- Closes an opening in the side of an indoor camera's base, so that an infrared remote reaches the receiver behind it. The electronics should not be seen through it.
- Opening: 28 mm wide, 20 mm high, corner radius 3 mm, in a black plastic wall 2.5 mm thick. The wall leans 2° from upright; the hole runs level through it.
- The outer face should lie flush with the wall. The inside of the wall is free for at least 4 mm round the opening.
- Fitted from inside. It carries no load beyond a pressing finger.
- Room temperature up to 40 °C.
- Two per camera, 40,000 a year.

The window must look black and still pass infrared, so I mould it in smoke-tinted polycarbonate, in a polished cavity. The part in the opening is 27.6 × 19.6 mm where it meets the flange. That leaves 0.2 mm a side there, enough for the 0.09 mm by which a level hole shifts through a wall leaning 2°.

Behind the wall a flange of 32 × 24 mm, 1.2 mm thick, laps the opening by 2 mm all round. It takes the adhesive, and a finger cannot push the window outward or inward past it: the wall stops it one way and the bond the other. The plug is 2.5 mm deep, which brings its face flush.

A solid block 3.7 mm thick would sink as it cools, so I hollow the back to leave a 1.5 mm pane and 1.5 mm sides, with 0.5 mm rounds in the hollow. The gate goes on the flange's edge, out of sight.

Straight sides on the plug and in the hollow would drag on the polished steel as the part leaves the mould, so both have 1° of draft: the plug narrows toward its outer face by 0.04 mm a side, which makes the gap there 0.24 mm, and the hollow widens toward the back by as much. The flange's edge, only 1.2 mm high and out of sight, stays straight.

The part in CadQuery (millimetres):

```python
"""Side window."""

import cadquery as cq

BASE_WALL = 2.5
SIDE_WINDOW_W = 28
WINDOW_H = 20
DRAFT = 1  # degrees, on the sides of the plug and the hollow
width = SIDE_WINDOW_W

# plug, which narrows from the flange to its outer face
window = (
    cq.Workplane("XY")
    .workplane(offset=-BASE_WALL)
    .sketch()
    .rect(width - 0.4, WINDOW_H - 0.4)
    .vertices()
    .fillet(2.8)
    .finalize()
    .extrude(BASE_WALL, taper=DRAFT)
)

# flange bonded inside the wall
flange = (
    cq.Workplane("XY")
    .workplane(offset=-BASE_WALL)
    .rect(width + 4, WINDOW_H + 4)
    .extrude(-1.2)
    .edges("|Z")
    .fillet(3)
)

# hollow, drawn from behind the flange up to the 1.5 mm pane
pocket = (
    cq.Workplane("XY")
    .workplane(offset=-1.5 - BASE_WALL)
    .sketch()
    .rect(width - 3.4, WINDOW_H - 3.4)
    .vertices()
    .fillet(1.3)
    .finalize()
    .extrude(BASE_WALL, taper=DRAFT)
    .faces(">Z")
    .edges()
    .fillet(0.5)
)

result = window.union(flange).cut(pocket)
```
